The fixed end of a snap-action spring needs a support that rocks about 12.5° each way as the crank at the other end swings. Two parallel steel plates, 2 mm thick and 17 mm apart, each offer a 4.9 mm hole on the rocking axis. The spring is 16 mm across, of 3.2 mm wire, and pushes with 290 to 725 N; a flat guide, 9 x 2.5 mm with its width square to the rocking axis, runs through the middle of the spring and must slide through the support. Make 40,000 a year.

One flat stamping in S355, 2.5 mm thick, serves as seat and hinge. Two tabs, 4 mm wide, reach 1.8 mm into the plates. Their 4 x 2.5 mm section measures 4.7 mm across its corners, so it rocks in the 4.9 mm holes and needs no pivot pin.

The body is 20 x 16.6 mm. It covers the 16 mm coil and leaves 0.2 mm to each plate. A slot of 9.3 x 2.8 mm lets the guide slide with 0.3 mm of play.

The weakest section runs through the slot, where 10.7 mm of width remains. At 725 N the bending moment is about 1.9 N m, and 1,930 / (10.7 x 2.5² / 6) = 173 MPa, half the yield. At the tabs' roots it is about 95 MPa.

Slot and outline are cut in one stroke, so the slot stays midway between the tabs. Zinc plating finishes it.

CAD program (CadQuery, mm):

```python
"""Spring seat. Its tabs rock in the frame plates, and it bears the main spring; the guide slides through it along Z."""

import cadquery as cq

PLATE_T = 2
PLATE_XS = (53, 72)
TOGGLE_T = 2.5
GUIDE_W = 9
SEAT_W = 20
SEAT_T = 2.5
SEAT_TAB = 4

between = PLATE_XS[1] - PLATE_XS[0] - PLATE_T
tabs = (
    cq.Workplane("XY")
    .box(SEAT_TAB, between + 2 * PLATE_T - 0.4, SEAT_T)
    .edges("|Z")
    .fillet(0.5)
)
seat = (
    cq.Workplane("XY")
    .box(SEAT_W, between - 0.4, SEAT_T)
    .edges("|Z")
    .fillet(3)
    .union(tabs)
    .cut(cq.Workplane("XY").box(GUIDE_W + 0.3, TOGGLE_T + 0.3, 2 * SEAT_T))
)

result = seat
```
